An auger is driven by an oil motor that sits inside its hollow core. The motor must be held from the head's fixed end disc, while the core turns round the holder on a bearing and a seal.

Lengths are from the holder's seat in the disc:
- The seat is a recess 90.1 across and 2 deep.
- The seal, 90 x 120 x 12, lies from 4 to 16, and the bearing, 90 x 115 x 13, from 18 to 31. The bearing's inner ring must be free to slide along.
- The motor has a pilot 49.96 across and 3 long, and six M8 threads on a 66 circle. Its two oil connections come out through the middle, within a 49 mm circle.
- Reaction torque: 190 Nm at worst. Core speed: 120 rpm.
- Sandy sludge stands against the seal.

One per robot, 12 a year.

One thick ring does three jobs: it spaces the motor from the disc, carries the bearing, and is the seal's running face. Sand under the seal's lip would groove soft steel, so it is stainless 420. It is turned and drilled, then hardened outside, and its outside and bore are ground in one holding so that motor and core share an axis.

The outside is 89.98, a sliding fit for the bearing. The length is 36, which covers the bearing to 31 and leaves room for a 1.5 mm chamfer that leads the seal's lip on. The 50 bore takes the motor's pilot and passes both oil connections.

Six 9 mm holes on the 66 circle let long screws clamp disc, ring and motor together. They leave 3.5 mm to the bore and 7.5 to the ground face. At 190 Nm each screw's share is 190 / 0.033 / 6 = 960 N, held by friction.

The model, in FreeCAD:

```python
"""Motor mount. Clamped between the motor disc and the motor. The core's seal runs on it, and the core's bearing floats on it. stock is what a blank keeps on outside and bore for grinding; at 0, as here, the ring is finished."""

import math
import FreeCAD as App
import Part
from FreeCAD import Vector

CORE_BEARING = (90, 115, 13)
MOUNT_L, MOUNT_BORE, MOUNT_PCD = 36, 50, 66
PRESS = 0.02
CLEAR = {3: 3.2, 5: 5.5, 6: 6.6, 8: 9, 10: 11, 12: 13.5}


def polar(r, angle, centre=(0, 0)):
    return centre[0] + r * math.cos(math.radians(angle)), centre[1] + r * math.sin(math.radians(angle))


def bolt_circle(pcd, count, start):
    return [polar(pcd / 2, start + 360 * k / count) for k in range(count)]


def half_section(*corners):
    """Half the section of a turned piece about z, through (r, z) or (r, z, chamfer)."""
    points = []
    for before, corner, after in zip(corners[-1:] + corners[:-1], corners, corners[1:] + corners[:1]):
        here = Vector(corner[0], 0, corner[1])
        if len(corner) > 2:
            for n in (before, after):
                along = Vector(n[0], 0, n[1]) - here
                points.append(here + along * (corner[2] / along.Length))
        else:
            points.append(here)
    return Part.Face(Part.makePolygon(points + points[:1]))


MOUNT_SPOTS = bolt_circle(MOUNT_PCD, 6, 0)
stock = 0
drilled = True

bore, land = MOUNT_BORE / 2 - stock, (CORE_BEARING[0] - PRESS) / 2 + stock
section = half_section((bore, 0, 0.5 + stock), (land, 0, 0.5 + stock), (land, MOUNT_L, 1.5 + stock), (bore, MOUNT_L, 0.5 + stock))
mount = section.revolve(Vector(0, 0, 0), Vector(0, 0, 1), 360)
if drilled:
    mount = mount.cut([Part.makeCylinder(CLEAR[8] / 2, MOUNT_L + 2, Vector(x, y, -1)) for x, y in MOUNT_SPOTS])

result = mount
Part.show(result)
```
